Job: the top member of a wheelchair's armrest, under the arm pad. All positions are measured forward from the axis of the rear post. Two mild steel posts, 20 mm round, meet it from below at 0 and 292 mm. The pad lies on top from 18 to 302 mm and has M5 threads at 107 and 232 mm, facing down. A bought release finger, made for a 22 mm round member, sits under it at the 107 mm screw. When the rider pushes himself up, assume 500 N halfway between the posts. The ends are within the rider's reach, so no sharp openings; room runs from −60 to 350 mm. Hands, sweat and wet cloths touch it every day. We need two a year.

The release finger fixes the outside at 22 mm. With a 2 mm wall, 500 N at mid-span gives 36.5 N m and 63 MPa. The weakest place is the pad's screw hole at 107 mm, where 27 N m meets a section with both walls drilled: 71 MPa, well below S235's yield.

Mild steel is chosen because the posts are welded on. Afterwards tube and posts are chrome plated, which stands up to hands and wiping better than paint.

The tube is 340 mm long, from 30 mm behind the rear post to 18 mm ahead of the front one. It supports the pad over its whole length, and leaves room at each end for a plastic plug that covers the edge.

Two 5.5 mm holes go through both walls, so the M5 screws pass up from below into the pad. Sawing and drilling are all it needs.

CAD program (CadQuery, mm):

```python
"""Rest tube.

z runs forward and y up; z = 0 lies 92 mm ahead of the rear post's axis. REST_TUBE_Y and PAD_SCREWS count rearward from there.
"""

import cadquery as cq

CLEAR = {2: 2.4, 2.5: 2.9, 3: 3.4, 4: 4.5, 5: 5.5, 6: 6.6, 8: 9, 10: 11}
REST_TUBE = (22, 2)
REST_TUBE_Y = (-218, 122)
PAD_SCREWS = (-140, -15)


def pipe(size, start, end):
    """Round tube (outside, wall) along z."""
    return (
        cq.Workplane("XY", origin=(0, 0, start))
        .circle(size[0] / 2)
        .circle(size[0] / 2 - size[1])
        .extrude(end - start)
    )


def crosswise(size, m, *heights):
    """Clearance holes along y through both walls of a tube along z."""
    return (
        cq.Workplane("XZ")
        .pushPoints([(0, z) for z in heights])
        .circle(CLEAR[m] / 2)
        .extrude(size[0] / 2 + 1, both=True)
    )


tube = pipe(REST_TUBE, -REST_TUBE_Y[1], -REST_TUBE_Y[0])
tube = tube.cut(crosswise(REST_TUBE, 5, *(-y for y in PAD_SCREWS)))

result = tube
```
